- Closes the top of a hollow crank knob on a coffee grinder and hides the axle's head.
- Datum: the ledge in the knob's mouth, z = 0, up positive.
- Above the ledge the knob has a round recess, 23.2 mm across and 2 mm deep. The cap should end flush with its top.
- Below the ledge the opening narrows to 20.8 mm between z = -1 and z = -1.6, then widens on a 45° ramp to 21.8 mm at z = -2.1.
- The axle's head comes up to z = -7.5 and does not turn with the knob, so the cap must stay clear of it.
- Fitted once, by a straight push. The palm may press on it; fingernails should not lift it.
- 50,000 a year.

A push fit with no glue calls for a springy ring that snaps under the narrow part of the knob's mouth. The cap is moulded in PP, which bends that far without cracking.

A disc 22.4 mm across and 2 mm thick fills the recess flush, with a 0.4 mm seam all round that gives a fingernail little hold. Under it hangs a skirt 20.6 mm across and 4 mm deep, which ends 3.5 mm above the axle's head.

The barb stands 0.5 mm out from the skirt, to 21.6 mm, so it passes the 20.8 mm opening with 0.4 mm of squeeze a side. Its lower side tapers as a lead-in. Its upper side is flat and catches under the ramp. That flat face is an undercut, so two slides in the mould form the neck above it.

The model, in FreeCAD:

```python
"""Knob cap."""

import FreeCAD as App
import Part
from FreeCAD import Vector

WALL = 2
PLAY = 0.1
KNOB_CAP_D = 22.4
BEAD_D = 20.8
BARB = 0.5
CATCH = 1.6
FLANK = 0.5

skirt, neck = BEAD_D / 2 - PLAY, CATCH + FLANK
profile = [
    (0, WALL), (KNOB_CAP_D / 2, WALL), (KNOB_CAP_D / 2, 0), (skirt, 0), (skirt, -neck), (skirt + BARB, -neck),
    (skirt + BARB, -2.6), (skirt - 0.2, -4), (skirt - 1.1, -4), (skirt - 1.2, 0), (0, 0), (0, WALL),
]
face = Part.Face(Part.makePolygon([Vector(x, 0, z) for x, z in profile]))
cap = face.revolve(Vector(0, 0, 0), Vector(0, 0, 1), 360)
rim = [e for e in cap.Edges if e.BoundBox.ZMin > WALL - 0.01]
cap = cap.makeFillet(0.5, rim)

result = cap
Part.show(result)
```
